Please design the top skin of a micro helicopter's rotor, which forms both blades. It turns anticlockwise seen from above. At 29,000 rpm it must lift 1.86 g; it must survive 32,000 rpm, where each blade will pull with roughly 1.9 N. The swept circle may be 45 mm at most.

Datum: shaft axis, blades along X. The layers below have a 5.8 mm disc and a flat strip under each leading edge, reaching back to y = -0.9 on the +X blade. Two areas in the disc belong to others. One is a central T, with a 4.5 × 0.6 mm bar on -Y and a stem 2.4 mm wide up to y = 1.05, plus its hinges on the X axis from 1.35 to 2.25 mm each side, 0.27 mm wide. The other is a pair of rod seats, 1.0 mm wide, hinged at y = ±2.1 on 0.3 mm of bare film and running to the rim.

It works indoors in still air. Yearly need: 20.

Lift has to come from a very light blade, so one 0.095 mm sheet of phenolic laminate forms disc and both blades. The pull of 1.9 N then runs from blade to blade round the hub without a joint. The rotor is 39 mm across, which leaves 3 mm all round.

The straight edge leads. The trailing edge is an arc that brings the chord to about 5.4 mm at 11 mm radius. Forward of y = -0.9 the blade stays flat on its strip. Behind that line it curves down on a 5 mm radius to 9° and runs on straight, so the trailing edge hangs about 0.5 mm low at the widest chord. This camber makes the lift.

The outline is laser cut, and a postforming grade of laminate takes the camber hot. The neck is about 1.7 mm wide with 0.3 mm fillets, since sharp corners there would be overstressed. Channels round the T are 0.15 mm, one pass of the laser.

The model, in CadQuery:

```python
"""Rotor blade face. The rotor plate's upper face, which runs out into both blades."""

import math

import cadquery as cq

FACE = 0.095
HINGE_GAP, SEAT_GAP = 0.27, 0.3
TEETH, TOOTH_DEPTH = 3, 0.06  # rounded, and two kerfs from one to the next, so that the laser can follow them
CHANNEL = 0.15  # one pass of the laser
CORNER_R = 0.08  # in openings that the laser goes round
PLATE_D = 5.8
BAR_LENGTH, BAR_WIDTH = 4.5, 0.6
STEM_WIDTH, STEM_LENGTH = 2.4, 1.05
HINGE_FROM, HINGE_TO = STEM_WIDTH / 2 + CHANNEL, BAR_LENGTH / 2
ROTOR_LEVER = 2.1
SEAT_WIDTH = 1.0
ROTOR_D = 39.0
ROOT_X, ROOT_LEAD, ROOT_TRAIL = 2.8, 0.8, -0.5
TIP_R, TIP_Y, TIP_ANGLE = 1.0, 0.2, -50
BELLY_X, BELLY_Y = 11.2, -4.4
NECK_R = 0.3  # a sharp neck would overstress phenolic under the blade's pull
SPAR_Y = -0.9  # rear edge of the spar, the flat strip under the leading edge
CAMBER_R, DROOP = 5.0, 9
SPAR = (PLATE_D / 2, SPAR_Y, 0)  # where the camber begins


def half_turn(shape):
    return shape.rotate((0, 0, 0), (0, 0, 1), 180)


def hub_gaps():
    """The bare film of a hub's two flexures, between toothed edges."""
    step = (HINGE_TO - HINGE_FROM) / (2 * TEETH)
    y = HINGE_GAP / 2
    gap = cq.Workplane().moveTo(HINGE_FROM, -y)
    for k in range(1, 2 * TEETH + 1):
        gap = gap.sagittaArc((HINGE_FROM + k * step, -y), (-1) ** k * TOOTH_DEPTH / 2)
    gap = gap.sagittaArc((HINGE_TO, y), -CHANNEL / 2)
    for k in range(1, 2 * TEETH + 1):
        gap = gap.sagittaArc((HINGE_TO - k * step, y), (-1) ** k * TOOTH_DEPTH / 2)
    gap = gap.sagittaArc((HINGE_FROM, -y), -CHANNEL / 2).close().extrude(FACE)
    return gap.union(gap.mirror("YZ"))


def channel(width, reach):
    """A slit from one flexure to the other, round a limb of the T."""
    x, end = width / 2, -HINGE_GAP / 2
    return (
        cq.Workplane()
        .moveTo(x, end)
        .lineTo(x, reach)
        .lineTo(-x, reach)
        .lineTo(-x, end)
        .tangentArcPoint((-x - CHANNEL, end), relative=False)
        .lineTo(-x - CHANNEL, reach)
        .tangentArcPoint((-x, reach + CHANNEL), relative=False)
        .lineTo(x, reach + CHANNEL)
        .tangentArcPoint((x + CHANNEL, reach), relative=False)
        .lineTo(x + CHANNEL, end)
        .tangentArcPoint((x, end), relative=False)
        .close()
        .extrude(FACE)
    )


def hub_channels():
    return channel(STEM_WIDTH, STEM_LENGTH).union(half_turn(channel(BAR_LENGTH, BAR_WIDTH)))


def tee():
    foot = (0, -BAR_WIDTH, 0)
    bar = cq.Workplane(origin=foot).box(BAR_LENGTH, BAR_WIDTH, FACE, centered=(True, False, False))
    stem = cq.Workplane(origin=foot).box(STEM_WIDTH, BAR_WIDTH + STEM_LENGTH, FACE, centered=(True, False, False))
    return bar.union(stem)


def seat_gaps(lever):
    """The bare film of the two seats' flexures."""
    gap = (
        cq.Workplane(origin=(0, lever, 0))
        .box(SEAT_WIDTH + 2 * CORNER_R, SEAT_GAP, FACE, centered=(True, True, False))
        .edges("|Z")
        .fillet(CORNER_R)
    )
    return gap.union(half_turn(gap))


def seat_slits(lever):
    """The slits on both sides of each seat, from its flexure out through the rim."""
    root = lever - SEAT_GAP / 2
    return (
        cq.Workplane()
        .rarray(SEAT_WIDTH + CHANNEL, root + PLATE_D / 2, 2, 2)
        .slot2D(PLATE_D / 2 - root + CHANNEL, CHANNEL, 90)
        .extrude(FACE)
    )


def plate_openings(lever):
    """All that a plate's face leaves open for the T and the seats."""
    seat = cq.Workplane(origin=(0, lever, 0)).box(
        SEAT_WIDTH, PLATE_D / 2 + CHANNEL - lever, FACE, centered=(True, False, False)
    )
    return (
        tee()
        .union(hub_gaps())
        .union(hub_channels())
        .union(seat_gaps(lever))
        .union(seat_slits(lever))
        .union(seat)
        .union(half_turn(seat))
    )


def blade(bottom, top):
    """The blade on +X, from inside the plate's rim."""
    tip_x = ROTOR_D / 2 - TIP_R
    angle = math.radians(TIP_ANGLE)
    shoulder = (tip_x + TIP_R * math.cos(angle), TIP_Y + TIP_R * math.sin(angle))
    return (
        cq.Workplane(origin=(0, 0, bottom))
        .moveTo(tip_x, TIP_Y + TIP_R)
        .lineTo(ROOT_X - NECK_R, ROOT_LEAD)
        .lineTo(ROOT_X, ROOT_TRAIL)
        .threePointArc((BELLY_X, BELLY_Y), shoulder)
        .threePointArc((tip_x + TIP_R, TIP_Y), (tip_x, TIP_Y + TIP_R))
        .close()
        .extrude(top - bottom)
    )


def rotor(bottom, top):
    """The plate with both blades, flat, from one height to another."""
    one = blade(bottom, top)
    return (
        cq.Workplane(origin=(0, 0, bottom))
        .circle(PLATE_D / 2)
        .extrude(top - bottom)
        .union(one)
        .union(half_turn(one))
        .edges("|Z")
        .filter(
            lambda e: ROOT_X - NECK_R < abs(e.Center().x) < ROOT_X + NECK_R and abs(e.Center().y) > NECK_R
        )
        .fillet(NECK_R)
    )


def cambered_area():
    """What lies behind the spar of the blade on +X."""
    return cq.Workplane(origin=SPAR).rect(ROTOR_D / 2, BELLY_Y, centered=False).extrude(FACE)


def cambered_sheet():
    """The upper face behind the spar: an arc, then straight on to the trailing edge."""

    def on_arc(radius, degrees):
        angle = math.radians(degrees)
        return (-radius * math.sin(angle), radius * math.cos(angle) - CAMBER_R)

    return (
        cq.Workplane("YZ", origin=SPAR)
        .moveTo(0, 0)
        .threePointArc(on_arc(CAMBER_R, DROOP / 2), on_arc(CAMBER_R, DROOP))
        .polarLine(-BELLY_Y, 180 + DROOP)
        .polarLine(FACE, 90 + DROOP)
        .polarLine(-BELLY_Y, DROOP)
        .threePointArc(on_arc(CAMBER_R + FACE, DROOP / 2), (0, FACE))
        .close()
        .extrude(ROTOR_D / 2)
    )


behind = cambered_area()
flat = rotor(0, FACE).cut(behind).cut(half_turn(behind)).cut(plate_openings(ROTOR_LEVER))
camber = cambered_sheet().intersect(rotor(-CAMBER_R, CAMBER_R))

result = flat.union(camber).union(half_turn(camber))
```
